- Goes under the head of each bolt that clamps a quadcopter's arm through its top plate.
- Datum: the plate's upper face, on the bolt's axis.
- Plate: 3 mm phenolic laminate with a 3.2 hole.
- Bolt: M3 socket cap screw, head 5.5 across and 3 high. A hard landing loads it with 1.3 kN.
- A battery rests on pads 5 mm above the plate and may slide as it is strapped on. Nothing may touch or catch it.
- Free radius round the bolt: 6 mm.
- Eight per aircraft, 2,400 a year. Visible, and handled whenever an arm is changed.

A bare head bears on about 16 mm², so 1.3 kN would press the laminate with 83 MPa. A base 10 across gives 70 mm² and brings that down to about 18.

The head must also stay below the battery. It sinks into a 5.8 counterbore over a 1 mm floor, which puts its top level with the washer's at 4 mm, 1 mm under the battery. The outside slopes from the base to 7 at the top, so a pad or strap dragged across it slides over. A 0.6 rim keeps the lower edge from being a knife edge.

I turn it from 6061 aluminium bar in one chucking, so bore, counterbore and cone are concentric. Tumbling takes off the burrs, and orange anodising makes a missing washer easy to spot.

The model, in OpenSCAD:

```openscad
// Cone washer.

$fn = 96;

eps = 0.01;

m3_hole = 3.2;
cone_d = 10;
cone_top_d = 7;
cone_h = 4;
cone_rim = 0.6;
cone_floor = 1;
cone_bore = 5.8;

module washer() {
    difference() {
        rotate_extrude()
            polygon([
                [0, 0],
                [cone_d / 2, 0],
                [cone_d / 2, cone_rim],
                [cone_top_d / 2, cone_h],
                [0, cone_h]
            ]);
        translate([0, 0, -eps])
            cylinder(d = m3_hole, h = cone_h + 2 * eps);
        translate([0, 0, cone_floor])
            cylinder(d = cone_bore, h = cone_h - cone_floor + eps);
    }
}

washer();
```
